- Keeps rain and puddles out of a robot's hull, between its floor and a 2 mm bottom cover that is taken off for service.
- Datum: middle of the opening, x across, y along.
- Opening in the floor: 217 x 700, corner radius 6.
- Flat part of the cover: 266 wide, 734 long. Beyond that it bends upward.
- The cover is notched for bolt ends at y = ±57: 26 long, from x = ±115.5 outward.
- 18 screws pass through rings, 8 mm outside and 2 mm high, which set the gap: x = ±123 at y = 0, ±113, ±226, ±339; x = ±45 at y = ±359.
- The gasket is bonded to the cover and comes off with it.
- The rings should not fall out when the cover is off.
- The thin cover must not bulge between screws 113 mm apart.
- -10 to 40 °C; 40 a year.

A thin cover with screws 113 mm apart can't press solid rubber evenly, so the seal has to be soft. I use closed-cell sponge, 3 mm thick. The rings stop it at 2 mm, a squeeze of one third, however hard the screws are turned.

It is cut as one closed frame from sheet, so there are no corner joints to leak. The outline is 266 x 733 mm, which stays just short of the cover's bends at each end. The inside follows the opening. That gives 24.5 mm of width along the sides and 16.5 at the ends. At the bolt notches only 7 mm is left, between the end screws' rings and the opening 5 mm, and between those rings and the outer edge 3.5 mm; these are the first places to inspect.

The holes are 7.6 mm for the 8 mm rings. The sponge grips them and is itself bonded to the cover, so they stay in place when the cover is lifted off.

CAD program (build123d, mm):

```python
"""Cover gasket."""

import math
from build123d import *

HULL_L = 830
HULL_Y = HULL_L / 2
BEVEL, BEVEL_RUN = 30, 44.5
DECK_Y = HULL_Y - BEVEL_RUN
HATCH_W = 217
HATCH_L = 700
COVER_X = 133
LIP_GAP = 0.5
COVER_WAIST, COVER_NOTCH = 115.5, 26  # at the lower rollers' nuts
GASKET_T, GASKET_GAP, COVER_SPACER_D, GASKET_GRIP = 3, 2, 8, 0.4  # sponge rubber, free and squeezed; the spacers that the screws clamp, and by how much it grips them
COVER_SCREWS = [(side * 123, k * 113) for side in (1, -1) for k in range(-3, 4)] + [(side * 45, end * 359) for side in (1, -1) for end in (1, -1)]
ROLLER_Y = 57


def grid(a, b):
    """The four corners of a rectangle a by b."""
    return [(i * a / 2, j * b / 2) for i in (1, -1) for j in (1, -1)]


COVER_Y = DECK_Y - (GASKET_GAP * math.cos(math.radians(BEVEL)) - LIP_GAP) / math.sin(math.radians(BEVEL))  # where its lips begin


def cover_notches():
    with BuildSketch() as notches:
        with Locations(*grid(2 * COVER_X, 2 * ROLLER_Y)):
            RectangleRounded(2 * (COVER_X - COVER_WAIST), COVER_NOTCH, 4)
    return notches.sketch


with BuildPart() as gasket:
    with BuildSketch():
        RectangleRounded(2 * COVER_X, 2 * COVER_Y - 3, 3)
        add(cover_notches(), mode=Mode.SUBTRACT)
        RectangleRounded(HATCH_W, HATCH_L, 6, mode=Mode.SUBTRACT)
        with Locations(*COVER_SCREWS):
            Circle((COVER_SPACER_D - GASKET_GRIP) / 2, mode=Mode.SUBTRACT)
    extrude(amount=GASKET_T)

result = gasket.part
```
